- Lets a bystander free the brake of a dead robot's wheel by hand, without tools.
- Datum: the brake cam's axis, which points forward 253 mm above ground, and the cam's shoulder.
- The cam's end is 12 mm round with two flats 9 mm apart, parallel to the hanging lever. It stands 2.8 mm beyond the shoulder and has an M5 thread in its middle.
- The lever rests 5° outward and swings 20° inward. The cam latches at both ends.
- From 131 to 195 mm below the axis, a gearbox face stands 2 mm behind the shoulder.
- Down to 60 mm below the axis, keep everything within 8 mm ahead of the shoulder, since a frame tube comes close when the wheel drops.
- The hand reaches in under a bumper whose underside is 100 mm above ground.
- Hand force up to 100 N. Spray.
- 200 a year.

Reach sets the length. A lever ending 187 mm below the cam hangs to 66 mm above ground, 34 mm under the bumper, where fingers find it.

The gearbox leaves only 2 mm behind, so the lever is a flat strip and its grip is bent forward. That tab reaches 20 mm from the shoulder and gives the hand something to push.

The strip is S235, 16 mm wide and 3 mm thick. A 100 N push at the end gives 18.7 N m at most. With its edges rounded the strip has 126 mm³, and 18,700 / 126 = 148 N/mm², so a rough push sideways doesn't bend it. Backward, the gearbox stops it. Forward it is weak: there the strip has only 16 × 3² / 6 = 24 mm³, and a pull of 24 × 235 / 187 = 30 N at the end bends it for good. Swinging the lever needs no such pull.

Round the cam it widens to 24 mm. The laser cuts the hole with its two flats, 0.2 mm larger than the cam's end, so no key is needed. The 3 mm sheet stands 0.2 mm beyond that end, so a screw and washer clamp the lever, not the cam. A bare hand pushes on the tab's cut edges, which the laser leaves sharp, so the lever's outer edges are rounded by 0.5 mm before it is coated. Where the strip meets its wider head, a 5 mm radius lets the rounding run on unbroken. Powder coat covers all but the seat.

The part in CadQuery (millimetres):

```python
"""Release lever. Swung inward by its tab, it frees the wheel, and the robot can be pushed."""

import math

import cadquery as cq

CAM_END = 12
CAM_FLATS = 9
RELEASE_L = 187
RELEASE_W = 16
RELEASE_HEAD = 24
RELEASE_T = 3
RELEASE_TAB = 20
RELEASE_NECK = 5
RELEASE_EDGE = 0.5


def release_seat(play=0):
    return (
        cq.Workplane("XY")
        .circle((CAM_END + play) / 2)
        .extrude(RELEASE_T)
        .intersect(cq.Workplane("XY").rect(CAM_FLATS + play, 2 * CAM_END).extrude(RELEASE_T))
    )


def release_strip(length):
    """The lever from the front, down to a length below its cam."""
    half = RELEASE_W / 2
    neck = -math.sqrt((RELEASE_HEAD / 2) ** 2 - half**2)
    return (
        cq.Workplane("XY")
        .moveTo(-half, -length)
        .lineTo(half, -length)
        .lineTo(half, neck)
        .threePointArc((0, RELEASE_HEAD / 2), (-half, neck))
        .close()
        .extrude(RELEASE_T)
        .edges("|Z")
        .edges(">Y")
        .fillet(RELEASE_NECK)  # where the strip meets its head
        .cut(release_seat(0.2))
    )


t, low = RELEASE_T, -RELEASE_L
tab = (
    cq.Workplane("YZ")
    .moveTo(low + 3 * t, 0)
    .lineTo(low + 3 * t, t)
    .lineTo(low + 2 * t, t)
    .tangentArcPoint((low + t, 2 * t), relative=False)
    .lineTo(low + t, RELEASE_TAB)
    .lineTo(low, RELEASE_TAB)
    .lineTo(low, 2 * t)
    .tangentArcPoint((low + 2 * t, 0), relative=False)
    .close()
    .extrude(RELEASE_W / 2, both=True)
)
lever = release_strip(RELEASE_L - 3 * t).union(tab)
# for bare hands: from the tab, the rounding follows the smooth outline round the whole lever
lever = lever.edges().filter(lambda e: e.Center().z > RELEASE_TAB / 2).fillet(RELEASE_EDGE)

result = lever
```
